- End fitting of a push strut in a leg exerciser; joins the strut to a flat eye by a pin.
- Strut: steel tube, 16 mm outside, 10 mm bore, ending 18 mm from the pin's axis. The joint is permanent and is plated afterwards.
- Eye: 3 mm plate with a flush bush, up to 9 mm radius round the pin.
- Pin: 5.92 mm shank, 11.2 mm between head and clip.
- A sleeve with an 18 mm bore must pass over the finished end.
- Load: 520 N thrust in use, 1,250 N at overload, up to 42° off the strut's axis in the plane of the eye. Slow swinging.
- Four per machine, 3,200 a year.

Nothing may stand out beyond the tube, or the sleeve won't pass. So the fork is turned from 16 mm mild steel with a ball end, and then slotted and flattened on the mill. S235 welds readily to the tube.

A 9.8 mm spigot, 8 mm long, centres the fork in the bore, and the weld runs round the shoulder. The slot is 3.4 mm wide for the 3 mm eye. It ends 12 mm from the pin, 3 mm clear of the largest eye. Flats 11 mm apart fit the pin's grip and leave two cheeks of 3.8 mm.

At overload the pin presses on them with 1,250 / (2 × 3.8 × 6) = 27 MPa. The sideways part of that load, 18 mm from the weld, bends the tube there by 15 N m, or about 44 MPa.

A 3 mm hole from the slot through the spigot vents the closed tube during welding and plating.

The part in OpenSCAD (millimetres):

```openscad
// Fork. The pin runs along x through the middle of its ball end.

$fn = 96;

eps = 0.01;
SIDES = [-1, 1];  // toward -x and +x

STRUT_D = 16;  // one strut takes nearly all the thrust
STRUT_WALL = 3;
FORK_L = 18;
FORK_SPIGOT = 8;
FORK_SLOT = 3.4;
FORK_THROAT = 12;
FORK_FLATS = 11;
PIN_D = 6;

// A hole along x.
module cross_hole(d, z, start = 0, length = 20) {
    translate([start, 0, z])
        rotate([0, 90, 0])
            cylinder(d = d, h = length);
}

VENT_D = 3;
FORK_FLAT_L = 7;
FORK_SPIGOT_D = STRUT_D - 2 * STRUT_WALL - 0.2;

// The outline (r, z) of the turned piece, from the ball end up to the spigot.
module half_section() {
    polygon(concat(
        [for (a = [-90 : 360 / $fn : 0]) STRUT_D / 2 * [cos(a), sin(a)]],
        [
            [STRUT_D / 2, FORK_L],
            [FORK_SPIGOT_D / 2, FORK_L],
            [FORK_SPIGOT_D / 2, FORK_L + FORK_SPIGOT - 0.5],
            [FORK_SPIGOT_D / 2 - 0.5, FORK_L + FORK_SPIGOT],
            [0, FORK_L + FORK_SPIGOT]
        ]
    ));
}

module fork() {
    difference() {
        rotate_extrude() half_section();

        // slot and vent
        translate([-FORK_SLOT / 2, -10, FORK_THROAT - 30])
            cube([FORK_SLOT, 20, 30]);
        translate([0, 0, FORK_THROAT - eps])
            cylinder(d = VENT_D, h = 20);

        // flats
        for (s = SIDES)
            translate([s * (FORK_FLATS / 2 + 2) - 2, -10, FORK_FLAT_L - 30])
                cube([4, 20, 30]);

        cross_hole(PIN_D, 0, -10);
    }
}

fork();
```
